This part is the fixed journal on one side of a robot's shoulder, and cables pass through it. Distances run outward from its seat in the turret: a recess 138.00 mm across and 9 mm deep, with six M4 threads on a 127 mm circle. The swinging arm's face begins at 10 mm. The arm carries a lip seal for a 100 mm shaft from 10 to 17 mm, and a bearing of 100 mm bore from 17 to 25 mm, whose inner ring must slide on the journal. A cable liner, 91.8 mm outside, enters from the turret's side and is held by three M3 screws on a 104 mm circle. The radial load is up to 0.7 kN in work, and about 9 kN for a moment if the arm hits its stop. The arm turns at 240°/s. 300 a year.

Two diameters matter here: the pilot that centres the hub, and the journal that serves both seal and bearing. I turn it from 6061-T6 and hard anodise it, so that the seal's lip and the sliding ring run on a hard surface. The coating adds 0.03 mm to each diameter, so the part is turned to 137.95 and 99.93 mm. Coated, it has 0.02 mm of play in its seat and 0.04 mm in the bearing.

The flange is 8 mm thick and stays below the recess's rim. Its six screw heads are sunk 4.2 mm, clear of the arm. The journal ends at 26 mm, just past the bearing.

The bore is 92 mm, which leaves a 4 mm wall. At 9 kN, 13 mm from the flange, the bending stress is 117 N m / 27,600 mm³ = 4 MPa, so the cables' room sets the bore, not strength. The M3 threads are plugged during anodising.

The part in FreeCAD (millimetres):

```python
"""Shoulder hub."""

import math
import FreeCAD as App
import Part
from FreeCAD import Vector

FIT = 0.04  # play of the journal in the bearing, taken off the journal
PILOT = 0.02  # play of the flange in the turret's recess, taken off the flange
COAT = 0.03  # what 30 microns of hard anodising add to a diameter
LEAD = 0.5  # lead-in chamfer
CLEAR = {3: 3.4, 4: 4.5, 5: 5.5, 6: 6.6, 8: 9}


def polar(r, angle, z=0):
    return Vector(r * math.cos(math.radians(angle)), r * math.sin(math.radians(angle)), z)


def ring(pcd, count, start=0):
    return [polar(pcd / 2, start + 360 * k / count) for k in range(count)]


CUP_FLANGE = 138
BEARING_J2 = (100, 116, 8)
HUB_SCREWS, HUB_FLANGE = ring(127, 6), 8
HUB_LENGTH = 26
HUB_BORE = 92
FLANGE_D = CUP_FLANGE - PILOT - COAT
JOURNAL_D = BEARING_J2[0] - FIT - COAT
LINER_SCREWS = ring(104, 3, 0)
LINER_TAP = 3
HUB_UNDER_HEAD = 3.8


def turned(points):
    """A solid of revolution about the z axis, through (diameter, z)."""
    section = [Vector(d / 2, 0, z) for d, z in points]
    face = Part.Face(Part.makePolygon(section + section[:1]))
    return face.revolve(Vector(0, 0, 0), Vector(0, 0, 1), 360)


def discs(d, z0, z1, points):
    """A cylinder at each point."""
    return [Part.makeCylinder(d / 2, z1 - z0, p + Vector(0, 0, z0)) for p in points]


hub = turned([
    # outside
    (FLANGE_D - 2 * LEAD, 0),
    (FLANGE_D, LEAD),
    (FLANGE_D, HUB_FLANGE - LEAD),
    (FLANGE_D - 2 * LEAD, HUB_FLANGE),
    (JOURNAL_D, HUB_FLANGE),
    (JOURNAL_D, HUB_LENGTH - LEAD),
    (JOURNAL_D - 2 * LEAD, HUB_LENGTH),
    # inside
    (HUB_BORE + 2 * LEAD, HUB_LENGTH),
    (HUB_BORE, HUB_LENGTH - LEAD),
    (HUB_BORE, LEAD),
    (HUB_BORE + 2 * LEAD, 0),
])

hub = hub.cut(discs(CLEAR[4], 0, HUB_FLANGE, HUB_SCREWS))
hub = hub.cut(discs(7.5, HUB_UNDER_HEAD, HUB_FLANGE, HUB_SCREWS))
hub = hub.cut(discs(LINER_TAP, 0, HUB_FLANGE, LINER_SCREWS))

result = hub
Part.show(result)
```
